While 96 sample tubes stand open, their caps wait in this holder, each in its own place. The caps lie on a grid of 8 x 12 at 9 mm, centred on the holder. Each has a flange 8.5 mm across and 4 mm high, above a threaded shank that needs a 7 mm hole. The holder drops into a nest of 85.9 x 128.2 mm with 3.2 mm corners, where spring clips push it against two walls; it must have the standard footprint of 85.48 x 127.76 mm. The nest's walls rise 11 mm above its floor, and a bar wider than one row comes down on the caps from above with up to 120 N on twelve of them. Staff lift the holder out and wipe it with laboratory cleaners. We build 300 a year.

The positions of 96 holes matter most, because twelve caps are set down at once. I mill the rack from one block of acetal, so holes and outer faces come from the same machine and need no later alignment. Acetal also slides easily into the nest and stands wiping with alcohol and mild detergents. Chlorine bleach attacks it, so for a laboratory that wipes with bleach the rack must be milled from polypropylene instead.

The rack is 33 mm high, which lifts the caps 22 mm above the nest's walls, so the bar stays clear of the walls. From below it is hollowed to a top plate 12 mm thick and walls 4 mm thick. That saves weight, leaves room under the shanks and keeps firm sides for the clips.

Each hole is 7 mm with a 0.5 mm lead-in, which guides a shank that comes down off centre. The mouth is then 8 mm across, so the flange rests on a ring only 0.25 mm wide. At 120 / 12 = 10 N on 6.5 mm² that is 1.5 MPa, which acetal carries easily.

CAD program (CadQuery, mm):

```python
"""Cap rack."""

import cadquery as cq

RACK_W, RACK_L, PITCH, ROWS, SPINDLES = 85.48, 127.76, 9, 8, 12
CAP_RACK_H = 33
CAP_SEAT_D = 7

hollow = (
    cq.Workplane("XY")
    .rect(RACK_W - 8, RACK_L - 8)
    .extrude(CAP_RACK_H - 12)
    .edges("|Z")
    .fillet(7)
)

rack = (
    cq.Workplane("XY")
    .rect(RACK_W, RACK_L)
    .extrude(CAP_RACK_H)
    .edges("|Z")
    .fillet(3.2)
    .cut(hollow)
    .faces(">Z")
    .workplane(origin=(0, 0, CAP_RACK_H))
    .rarray(PITCH, PITCH, ROWS, SPINDLES)
    .cskHole(CAP_SEAT_D, CAP_SEAT_D + 2 * 0.5, 90)
)

result = rack
```
